Two hydraulic cylinders sit between the twin members of the loader's arm, and the base of each needs a pin. Both places are alike.

The members are 510 over their outer faces, and all holes are 50, bored in line. In the middle is the cylinder's eye, 60 wide. Welded spacers reach to within 1 of it on each side. The stronger cylinder pushes with 89 kN and swings a few degrees as it works. The pin must stay in under shaking, and come out to either side, since the arm may be parked against a wall. Outside the members nothing may stick out more than 20. Expect mud and spray. 24 a year.

The pin has no head. It is a plain round, 49.85 across, with an M12 thread, 24 deep, in each end for a keeper disc and its bolt. Either disc can come off, so the pin can leave on whichever side is free. The disc on the other side must come off first. Beside a wall that can be done with a flat spanner: the jaw shaft's ends, 56 outside the members, hold the wall off, and the bolt needs 33 to come out. There is no room to strike there, so both discs come off and the pin is drawn by a long M12 screw in its free end. A head would also mean turning thicker bar down over half a metre.

The length is 511, 1 more than the members. The discs clamp on the pin and not on the arm, so the pin can turn slightly with the eye.

The spacers bring the support close to the eye. Double shear is small: 89 kN over two sections of 1,952 mm2, or 23 MPa. Bending governs. If the eye and the spacers, each 89 long, bear evenly, half the load has a lever of 60.5, which makes 2.7 kN m and 221 MPa. The steel below yields at about 650 MPa in this size, nearly three times as much. It is turned from quenched and tempered 42CrMo4, for the bending and the wear in the eye. Both ends have a lead-in of 1 to find the next hole.

CAD program (build123d, mm):

```python
"""Arm pin."""

from build123d import *

PITCH = {3: 0.5, 4: 0.7, 6: 1, 8: 1.25, 10: 1.5, 12: 1.75, 16: 2, 20: 2.5, 24: 3, 18: 1.5, 22: 1.5, 33: 2, 60: 2}  # M22 and M33 are ISO 9974 ports, which seal on a flat face
LEAD_IN = 1
PLAY = 0.15
SMALL_PIN = 50
ARM_GAP = 240
MEMBER_W = 135
ARM_W = ARM_GAP + 2 * MEMBER_W
DOWN = (Align.CENTER, Align.CENTER, Align.MAX)
X = Vector(1, 0, 0)
Z = Vector(0, 0, 1)
CUT = Mode.SUBTRACT


def aim(point, way, across=None):
    """A place at point whose z looks along way, and whose x along across."""
    return Location(Plane(point, x_dir=across, z_dir=way))


def on(z, points):
    """Places on the face at z that looks up."""
    return [Pos(x, y, z) for x, y in points]


def under(z, points):
    """Places on the face at z that looks down."""
    return [aim((x, y, z), -Z, X) for x, y in points]


def contour(steps, inside=False):
    """(diameter, z) along steps of (diameter, length), with a lead-in on each edge that stands out, except at a groove."""
    way, points, z = -1 if inside else 1, [], 0
    sunk = [0 < k < len(steps) - 1 and way * d < min(max(way * s[0] for s in steps[:k]), max(way * s[0] for s in steps[k + 1:])) for k, (d, _) in enumerate(steps)]
    for k, (d, length) in enumerate(steps):
        for other, at, inward in ((k - 1, z, 1), (k + 1, z + length, -1)):
            proud = not 0 <= other < len(steps) or way * (d - steps[other][0]) > 4 * LEAD_IN and not sunk[other]
            points += [(d - 2 * way * LEAD_IN, at), (d, at + inward * LEAD_IN)][::inward] if proud and not sunk[k] else [(d, at)]
        z += length
    return points


def turned(outside, inside=None):
    """The half section of a turned piece along z, from its steps."""
    rim = contour(outside)
    core = contour(inside, True) if inside else [(0, 0), (0, rim[-1][1])]
    return Face(Wire.make_polygon([(d / 2, 0, z) for d, z in rim + core[::-1]]))


def tapped(d, depth):
    """A blind tapped hole at each current place."""
    Cylinder(d / 2, depth, align=DOWN, mode=CUT)
    Cylinder((d - PITCH[d]) / 2, depth + 3 * PITCH[d], align=DOWN, mode=CUT)


with BuildPart() as pin:
    revolve(turned([(SMALL_PIN - PLAY, ARM_W + 1)]), Axis.Z)
    with Locations(*on(ARM_W + 1, [(0, 0)]), *under(0, [(0, 0)])):
        tapped(12, 24)

result = pin.part
```
